This plate closes the front of a 5 t cart's welded frame and carries a 10 mm rubber mat. Measured from the deck's front edge and the centreline, the deck is 2,200 mm wide, and the next plate begins at 805 mm, over a 180 mm wide cross beam centred at 790 mm; beyond ±595 mm, outriggers 120 mm wide carry on its line. The frame's outer faces lie 15 mm inside the deck's edges. Two beams 120 mm wide run lengthwise at ±160 mm. The largest field is 825 × 675 mm, if a short stub beam in it is ignored.

Two 30 mm locating pins drop through at 483 mm, ±1,020 mm, into sockets of 34 mm bore. Caster bearings at 325 mm, ±770 mm, each have twelve M8 socket screws (13 mm heads) on a 139 mm circle, fitted from above. The mat's M8 screws stand at 95 mm, at ±80, ±545 and ±1,000 mm. Flat loads press with up to 49 kPa. Sixty a year; the laser takes sheets of 3.0 × 1.5 m.

A flat plate of S235, 7.94 mm thick, is laser-cut in one piece of 2,200 × 805 mm, well within the sheet limit. Over the largest field, taken as clamped on all sides, 49 kPa gives 0.383 × 0.049 × 675² / 7.94² = about 136 MPa, below the yield stress of 235 MPa.

The rear edge ends 15 mm past the cross beam's middle, so the butt weld to the next plate has steel under it.

The pin holes are 34 mm, like the sockets below, and leave 2 mm round each pin. Above each caster, twelve 16 mm holes let the 13 mm screw heads and their key pass, so a caster can be unbolted without cutting the deck. Six M8 threads for the mat are tapped straight into the plate after welding, when heat can no longer pull them out of place. The two front corners are rounded to 10 mm.

CAD program (build123d, mm):

```python
"""Front deck. The origin is the middle of the cart's whole deck, at the plate's underside; the front edge lies at y = -1750."""

import math
from build123d import *

DECK_T = 7.94
DECK_W = 2200
DECK_L = 3500
OVERHANG = 15
HALF_W, HALF_L = DECK_W / 2 - OVERHANG, DECK_L / 2 - OVERHANG  # outer faces of the band
TRACK, FRONT_AXLE, REAR_AXLE = 1540, -1315, 860
SIDES = (-1, 1)  # right, left
BAND = (40, 120)  # flat bar
OUTRIGGER_Y = (-960, -600, -220, 200, 560, 1160, 1500)
BATTERY_PANEL, MOTOR_PANEL = (256, 80, 60), (240, 70, 88)
BATTERY_PANELS, MOTOR_PANELS = [k * BATTERY_PANEL[0] for k in range(-3, 1)], [REAR_AXLE + s * MOTOR_PANEL[0] / 2 for s in SIDES]
BATTERY_HATCH, MOTOR_HATCH = ((row[0] - panel[0] / 2, row[-1] + panel[0] / 2) for row, panel in ((BATTERY_PANELS, BATTERY_PANEL), (MOTOR_PANELS, MOTOR_PANEL)))
SEAM_OFF = 15
DECK_SEAMS = (OUTRIGGER_Y[0] + SEAM_OFF, OUTRIGGER_Y[4] - SEAM_OFF)  # each is butt-welded on the flat of a cross beam and its two outriggers
HATCH_HALF = 420
MAT_X, MAT_Y = (80, 1000), (60, 828, 1655)
MAT_HOLES = [(x, y) for x in MAT_X for y in MAT_Y] + [(545, MAT_Y[-1])]
MAT_SCREWS = [(s * x, t * y) for s in SIDES for t in SIDES for x, y in MAT_HOLES]
BARRIER_Y = (-1267, 1068)
SLEEVE = (50, 8, 90)
STAKE_X = HALF_W - BAND[0] - SLEEVE[0] / 2
STAKES = [(s * STAKE_X, y) for y in BARRIER_Y for s in SIDES]
TRAIL = 110
SWIVEL_Y = FRONT_AXLE - TRAIL
ACCESS_D = 16
SWIVEL_N = 12  # holes in each ring
SWIVEL_PCI = 139  # inner ring's holes' circle


def span(a0, a1, b0, b1, r=0):
    """A rectangle between two pairs of coordinates."""
    with BuildSketch() as area:
        with Locations(((a0 + a1) / 2, (b0 + b1) / 2)):
            RectangleRounded(a1 - a0, b1 - b0, r) if r else Rectangle(a1 - a0, b1 - b0)
    return area.sketch


def circles(d, spots):
    with BuildSketch() as holes:
        with Locations(*spots):
            Circle(d / 2)
    return holes.sketch


def ring_of(diameter, count):
    return [(diameter / 2 * math.cos(2 * math.pi * k / count), diameter / 2 * math.sin(2 * math.pi * k / count)) for k in range(count)]


def grid(middle, between):
    """Two or four spots round a middle."""
    return sorted({(middle[0] + s * between[0] / 2, middle[1] + t * between[1] / 2) for s in SIDES for t in SIDES})


def mat_screws_between(y0, y1, hatch=None):
    """The mat's screws on a deck plate, without those over its hatch."""
    return [(x, y) for x, y in MAT_SCREWS if y0 < y < y1 and not (hatch and abs(x) < HATCH_HALF and hatch[0] < y < hatch[1])]


DECK_PLATES = {"front": (-DECK_L / 2, DECK_SEAMS[0], None), "middle": (*DECK_SEAMS, BATTERY_HATCH), "rear": (DECK_SEAMS[1], DECK_L / 2, MOTOR_HATCH)}


def deck_plate(y0, y1, hatch):
    with BuildPart() as plate:
        with BuildSketch() as outline:
            add(span(-DECK_W / 2, DECK_W / 2, y0, y1))
            if corners := [v for v in outline.vertices() if abs(v.Y) > HALF_L]:
                fillet(corners, 10)
            if hatch:
                add(span(-HATCH_HALF, HATCH_HALF, *hatch), mode=Mode.SUBTRACT)
            add(circles(8, mat_screws_between(y0, y1, hatch)), mode=Mode.SUBTRACT)
            if stakes := [(x, y) for x, y in STAKES if y0 < y < y1]:
                add(circles(SLEEVE[0] - 2 * SLEEVE[1], stakes), mode=Mode.SUBTRACT)
            if y0 < SWIVEL_Y:
                with Locations(*grid((0, SWIVEL_Y), (TRACK, 0))):
                    add(circles(ACCESS_D, ring_of(SWIVEL_PCI, SWIVEL_N)), mode=Mode.SUBTRACT)
        extrude(amount=DECK_T)
    return plate.part


result = deck_plate(*DECK_PLATES['front'])
```
